This small hub joins a gauge's pointer to its shaft. It must sit at any angle, because zero is set by lifting the pointer off and refitting it, and it comes off again at later calibrations.

Measure from the dial's front face. The shaft ends in a 1:20 taper, 2.45 mm in diameter 1.2 mm behind that face and 2.25 mm at its end, 2.8 mm in front. The hub is pushed on with 40 N. The pointer is aluminium, 0.5 mm thick, with a 3.7 mm hole; its rear face lies 1.9 mm in front of the dial. The dial's own hole is 5 mm. The next part on the axis starts 5.7 mm in front of the dial.

The pointer works two light contacts, which load the hub with less than 0.2 N·mm. A lifting fork needs at least 1 mm between dial and hub, and must not pull on the pointer. Clean air, -60 to +60 °C. We build 10,000 gauges a year.

Any angle and repeated removal rule out a key or a flat, so the hub grips by its taper alone. The bore matches the shaft at 1:20, from 2.4 mm at the rear to 2.25 mm at the front.

With a friction of 0.15, the 40 N push gives 40 / (0.15 + 0.025) = 229 N across the taper. That holds 0.15 x 229 x 1.16 mm = 40 N·mm, far above the 0.2 N·mm it carries.

The hub is turned from brass C260. This alloy is ductile, so the front end can be spread to 4.5 mm over the pointer without splitting. The pointer sits on a 3.6 mm shank against a 5.5 mm flange.

That flange is also the lifter's ledge: it stands 0.95 mm beyond the barrel and 1.3 mm in front of the dial, so the pull goes into brass and not into thin aluminium. The barrel dips 0.2 mm into the dial's hole with 0.7 mm clear all round.

The part in CadQuery (millimetres):

```python
"""Pointer hub. z = 0 is its rear end, 0.2 mm behind the dial's front face; +z points to the front."""

import cadquery as cq

TAPER_D = 2.4
TAPER = 1 / 20
POINTER_HUB = [(3.6, 1.5), (5.5, 0.6), (3.6, 0.5), (4.5, 0.5)]  # a lifter goes under the flange


def stepped(steps):
    """A round piece that stands on z = 0."""
    body = cq.Workplane("XY")
    for n, (d, length) in enumerate(steps):
        step = cq.Workplane("XY", origin=(0, 0, height(steps[:n]))).circle(d / 2).extrude(length)
        body = body.union(step) if n else step
    return body


def height(steps):
    return sum(length for _, length in steps)


steps = POINTER_HUB

bore = cq.Solid.makeCone(TAPER_D / 2, (TAPER_D - TAPER * height(steps)) / 2, height(steps))
hub = stepped(steps).cut(cq.Workplane(obj=bore))

result = hub
```
